Students read the angle of a small servo trainer from a pointer on its motor shaft, at least 35 mm across; 300 are needed a year. The 2.3 mm shaft stands 12 mm out of the housing's front face, 24.8 mm over the table, with a smooth 4.6 mm tip and behind it a straight knurl, 2.4 mm across and 2 mm long; two screw heads, 8 mm either side of the shaft, stand 2.6 mm out of the same face. The pointer turns at up to 2,000 rpm, takes 6.4 mN m at stall and 8.6 in a reversal, may get warm from a 60 °C motor, and must go on and come off by hand many times without working loose.

Repeated fitting rules out a bore that the knurl cuts, so the disc carries its own springs. It is printed in PETG, arrow up and solid, which gives every disc the same inertia.

- Two jaws, 12 mm long and joined to the disc at both ends, lie in the rear face and bend along the layers. The seat is reamed to 2.32 mm, so the knurl spreads them by 0.08 mm. The grip is estimated at 35 mN m, to be tested.
- The room round the jaws has a 45-degree gable roof, which prints without support. Above its ridge the seat closes round the shaft's smooth tip and guides it.
- The seat ends 7.4 mm deep on a 1.2 mm floor. The tip stops there, which leaves 4.6 mm to the housing and 2 mm to the screw heads.
- At 39 mm across, the rim clears the table by 5.3 mm. The arrow is sunk 6 mm and starts 9 mm out, clear of the jaws' room.

The model, in CadQuery:

```python
"""Disc. Its origin is on the shaft's axis, in the rear face; +z points away from the housing, +y along the arrow."""

import cadquery as cq

FRONT_WALL = 3
DISC_D, DISC_T, DISC_EDGE, DISC_GAP = 39, 10, 0.6, 4.6
ARROW_TAIL, ARROW_NECK, ARROW_TIP, ARROW_STEM_W, ARROW_HEAD_W = 9, 15.3, 18, 1, 3.2
ARROW_DEPTH = 6
DISC_HOLE_D = 2
SEAT_D, DISC_LEAD_IN, STOP_T, STOP_HOLE_D = 2.32, 0.4, 1.2, 1  # reamed seat, and the flat floor that the shaft's tip stops on
JAW_L, JAW_W, JAW_H, JAW_SHOULDER, JAW_SLIT = 12, 3.6, 3, 2.2, 1.2  # two spring jaws in the rear face
GABLE_W, GABLE_H = 10.4, 6.6  # the room that they flex in, with a roof that prints without support
SHAFT_FRONT = 15
SEAT_DEPTH = SHAFT_FRONT - FRONT_WALL - DISC_GAP  # of the disc's seat; its floor sets the gap

disc = cq.Workplane("XY").circle(DISC_D / 2).extrude(DISC_T).edges("%CIRCLE").chamfer(DISC_EDGE)

front = cq.Workplane("XY", origin=(0, 0, DISC_T))
stem = (
    front.center(0, (ARROW_TAIL + ARROW_NECK + ARROW_STEM_W) / 2)
    .slot2D(ARROW_NECK + ARROW_STEM_W - ARROW_TAIL, ARROW_STEM_W, 90)
    .extrude(-ARROW_DEPTH)
)
head = (
    cq.Workplane("XY", origin=(0, 0, DISC_T))
    .polyline([(-ARROW_HEAD_W / 2, ARROW_NECK), (ARROW_HEAD_W / 2, ARROW_NECK), (0, ARROW_TIP)])
    .close()
    .extrude(-ARROW_DEPTH)
)
disc = disc.cut(stem.union(head))
disc = (
    disc.faces(">Z").workplane(origin=(0, 0, DISC_T))
    .hole(DISC_HOLE_D, DISC_T - SEAT_DEPTH - STOP_T)
    .faces(">Z").workplane(origin=(0, 0, DISC_T))
    .hole(STOP_HOLE_D)
)

# Spring jaws, which bend along the layers. The knurl spreads them with 11 MPa in their roots and cuts nothing:
# they carry 35 N mm, five times the stall torque, and the disc goes on and comes off with 25 to 40 N
inner, outer, eaves = JAW_SLIT / 2, JAW_SLIT / 2 + JAW_W, GABLE_H - GABLE_W / 2
room = (
    cq.Workplane("YZ")
    .polyline([(-GABLE_W / 2, 0), (GABLE_W / 2, 0), (GABLE_W / 2, eaves), (0, GABLE_H), (-GABLE_W / 2, eaves)])
    .close()
    .extrude(JAW_L / 2, both=True)
)
jaw = (
    cq.Workplane("YZ")
    .polyline([(inner, 0), (outer, 0), (outer, JAW_H - JAW_SHOULDER), (outer - JAW_SHOULDER, JAW_H), (inner, JAW_H)])
    .close()
    .extrude(JAW_L / 2, both=True)
)
disc = disc.cut(room.cut(jaw).cut(jaw.mirror("XZ")))

# Seat for the 2.3 mm motor shaft, whose smooth tip is guided beyond the jaws
seat = (
    cq.Workplane("XZ")
    .polyline([
        (0, 0),
        (SEAT_D / 2 + DISC_LEAD_IN, 0),
        (SEAT_D / 2, DISC_LEAD_IN),
        (SEAT_D / 2, SEAT_DEPTH),
        (0, SEAT_DEPTH),
    ])
    .close()
    .revolve(360, (0, 0, 0), (0, 1, 0))
)

result = disc.cut(seat)
```
